We need the part that closes the battery bay under the mower's tub and carries the pack. Take x forward from the rear axle and heights from the ground.

The tub's floor is flat at 75.5. It runs from x -138 to 25 (to 7 in the middle) and out to y ±140, but only to ±122 from x -34 to -28, and to ±94 ahead of that. The bay's opening is 70 × 165.5, centred at x -82, and narrows to 68.4 × 164 at its roof, at 117.5. Four ribs in the bay, from the roof down to 92, hold the pack's ends with about 0.4 mm of play at each. The floor has blind 3.1 mm holes, 11 deep, at (-38, ±98.5), (-123, ±97), (-33, 0) and (-130, 0).

The pack is 68 × 136 × 43 mm and 0.8 kg, with a 5 mm foam pad on top. A foam gasket, 4 wide and 3 thick, runs round the opening and works at 2 mm. Expect hosing, stones, -20 to 50 °C, and 10 g shocks in transport, so 80 N. Stay 50 mm above the ground. 40,000 a year.

The cover has to press a soft gasket evenly, hold 80 N and survive stones. I mould it in PP-GF30, which is stiff, tough and indifferent to water.

It is a shallow tray, 7.3 mm deep with a 3 mm floor at height 68. The pack stands on that floor, and the bay's roof squeezes the pad by 1.5 mm and the bay's ribs hold the pack's ends, so the pack can't rattle. A wall round the opening has a rebate for the gasket, 2 mm below the tub's floor. Six screw bosses touch that floor, so they set the squeeze, not the fitter's torque.

Each 3.9 mm thread-forming screw clamps 3.2 mm of plastic, with its head sunk in a well away from stones. At 80 N a screw carries only about 13 N. The outline follows the floor round the wheel recesses. From y ±121 outward its edge steps back from x -29 to -35: straight on, it would stand 5 mm past the floor and leave a slot of about 2.5 × 14 mm into the tray on each side. Eight short ribs hang from the rear edge to height 60, and a 0.5 mm recess takes the label.

Water from the hose gets in over the tray's edge. With no drain it would stand up to 4.3 mm deep against the gasket and could freeze there, so four 8 mm holes go through the floor outside the gasket's wall, at (10, ±70) and (-110, ±110). Smaller ones don't empty the tray: surface tension at a 5 mm hole can carry about 6 mm of water, which is the floor's 3 mm and 3 mm more in the tray, and the gasket begins 2.5 mm above the floor. At 8 mm it carries under 4 mm, and less than 1 mm stays in the tray.

CAD program (build123d, mm):

```python
"""Battery cover."""

import math
from build123d import *

def tan(degrees):
    return math.tan(math.radians(degrees))


def pairs(*places):
    """Each place, and its twin on the right side."""
    return [(p[0], side * p[1], *p[2:]) for p in places for side in (1, -1)]


def oblong(x0, x1, y0, y1, r=0):
    return [(x0, y0, r), (x1, y0, r), (x1, y1, r), (x0, y1, r)]


def moved(corners, x, y):
    return [(c[0] + x, c[1] + y, *c[2:]) for c in corners]


def about_x(half):
    """A whole outline from its left half, which runs from front to rear."""
    return [*half, *((x, -y, r) for x, y, r in half[::-1] if y)]


WALL = 3.2
DRAFT = 1.5
FAR = 600
BIG = dict(pilot=3.1, boss=7.6, clear=4.4, head=9.6)  # for thread-forming screws 3.9
HEM_Z = 68
FOAM_GAP = 2
FLOOR_Z = 75.5
BATTERY_X = -82
BATTERY_BAY = oblong(-34.2, 34.2, -82, 82, 4)
COVER_SCREWS = pairs((-38, 98.5), (-123, 97)) + [(-33, 0), (-130, 0)]
COVER = about_x([(3, 24, 8), (22, 46, 6), (22, 93, 4), (-29, 93, 4), (-29, 121, 4), (-35, 121, 1), (-35, 139, 4), (-137.5, 139, 70)])  # within the tub's floor all round
COVER_RIBS, LABEL = [24 * k - 84 for k in range(8)], oblong(-119, -48, -90, 90, 5)
COVER_DRAINS, DRAIN_D = pairs((10, 70), (-110, 110)), 8  # outside the gasket's wall; wide enough that less than 1 mm of water stays in the tray


def outline(corners, inset=0, z=0):
    """A wire of lines and arcs through corners (x, y, radius), anticlockwise, drawn in by inset."""
    spots, ends = [Vector(c[0], c[1], z) for c in corners], []
    for k, corner in enumerate(corners):
        come, go = (spots[k] - spots[k - 1]).normalized(), (spots[(k + 1) % len(spots)] - spots[k]).normalized()
        turn = math.atan2(come.cross(go).Z, come.dot(go))
        inward = Vector(-come.Y - go.Y, come.X + go.X).normalized()
        tip = spots[k] + inward * (inset / math.cos(turn / 2))
        r = max(corner[2] - math.copysign(1, turn) * inset, 0.3) if len(corner) > 2 and corner[2] else 0
        leg = r * abs(math.tan(turn / 2))
        ends.append((tip - come * leg, tip + inward * math.copysign(r / math.cos(turn / 2) - r, turn), tip + go * leg))
    edges = []
    for k, (start, middle, end) in enumerate(ends):
        edges.append(Edge.make_line(ends[k - 1][2], start))
        if (end - start).length > 1e-6:
            edges.append(Edge.make_three_point_arc(start, middle, end))
    return Wire(edges)


def sketch(corners, z=0, inset=0, on=Plane.XY):
    with BuildSketch(on.offset(z)) as plan:
        add(Face(outline(corners, inset)))
    return plan.sketch


def level(places, z):
    return Locations(*((x, y, z) for x, y, *_ in places))


def stack(corners, *levels, on=Plane.XY):
    """One outline, ruled through levels (height, inset)."""
    return Solid.make_loft([on * outline(corners, inset, z) for z, inset in levels], ruled=True)


def taper(corners, z0, z1, inset=0, draft=DRAFT, on=Plane.XY):
    """An outline at z0 that narrows toward z1."""
    return stack(corners, (z0, inset), (z1, inset + abs(z1 - z0) * tan(draft)), on=on)


def prism(corners, z0, z1, inset=0, on=Plane.XY):
    return Solid.extrude(Face(on * outline(corners, inset, z0)), on.z_dir * (z1 - z0))


def across(corners, inset=0, half=FAR):
    """A side profile (x, z), drawn right across."""
    return prism(corners, -half, half, inset, Plane.XZ)


def turned(profile, x=0, y=0, inset=0, on=Plane.XY):
    """A profile (radius, height, corner radius), revolved about an upright axis."""
    return on * Solid.revolve(Face(Plane.XZ * outline(profile, inset)), 360, Axis.Z).moved(Location((x, y, 0)))


def peg(x, y, z0, z1, d, draft=0, on=Plane.XY):
    """Diameter d at z0; it narrows toward z1 by the draft, or widens if that is negative."""
    return turned([(0, z0), (d / 2, z0), (d / 2 - abs(z1 - z0) * tan(draft), z1), (0, z1)], x, y, on=on)


def hoop(corners, z0, z1, inner, outer, draft=0):
    """A wall that follows an outline between two insets, and thins toward z1."""
    past = math.copysign(1, z1 - z0)
    return taper(corners, z0, z1, outer, draft).cut(taper(corners, z0 - past, z1 + past, inner + tan(draft), -draft))


top, seat = FLOOR_Z - 0.2, FLOOR_Z - WALL
with BuildPart() as cover:
    add(taper(COVER, top, HEM_Z, draft=5))
    add(taper(COVER, top + 1, HEM_Z + 3, 2.4, 5), mode=Mode.SUBTRACT)
    add(hoop(moved(BATTERY_BAY, BATTERY_X, 0), HEM_Z + 1, FLOOR_Z - 0.3, -0.1, -5.2, 1))
    add(hoop(moved(BATTERY_BAY, BATTERY_X, 0), FLOOR_Z - FOAM_GAP, FLOOR_Z, -1.38, -5.6), mode=Mode.SUBTRACT)  # rebate for the gasket
    add([peg(x, y, FLOOR_Z, HEM_Z + 1, BIG["head"] + 3.6, -1) for x, y in COVER_SCREWS])
    add([taper(oblong(-136 + y * y / 1500, -121, y - 1.2, y + 1.2), HEM_Z + 1, HEM_Z - 8, draft=1) & across([(-150, 55), (-138, 55), (-118, 70), (-150, 70)]) for y in COVER_RIBS])
    add([peg(x, y, seat, HEM_Z - 1, BIG["head"] - 0.6, -1) for x, y in COVER_SCREWS], mode=Mode.SUBTRACT)
    with level(COVER_SCREWS, seat):
        Hole(BIG["clear"] / 2, WALL + 1)
    with level(COVER_DRAINS, HEM_Z + 3):
        Hole(DRAIN_D / 2, WALL + 1)
    extrude(sketch(LABEL, HEM_Z), 0.5, mode=Mode.SUBTRACT)

result = cover.part
```
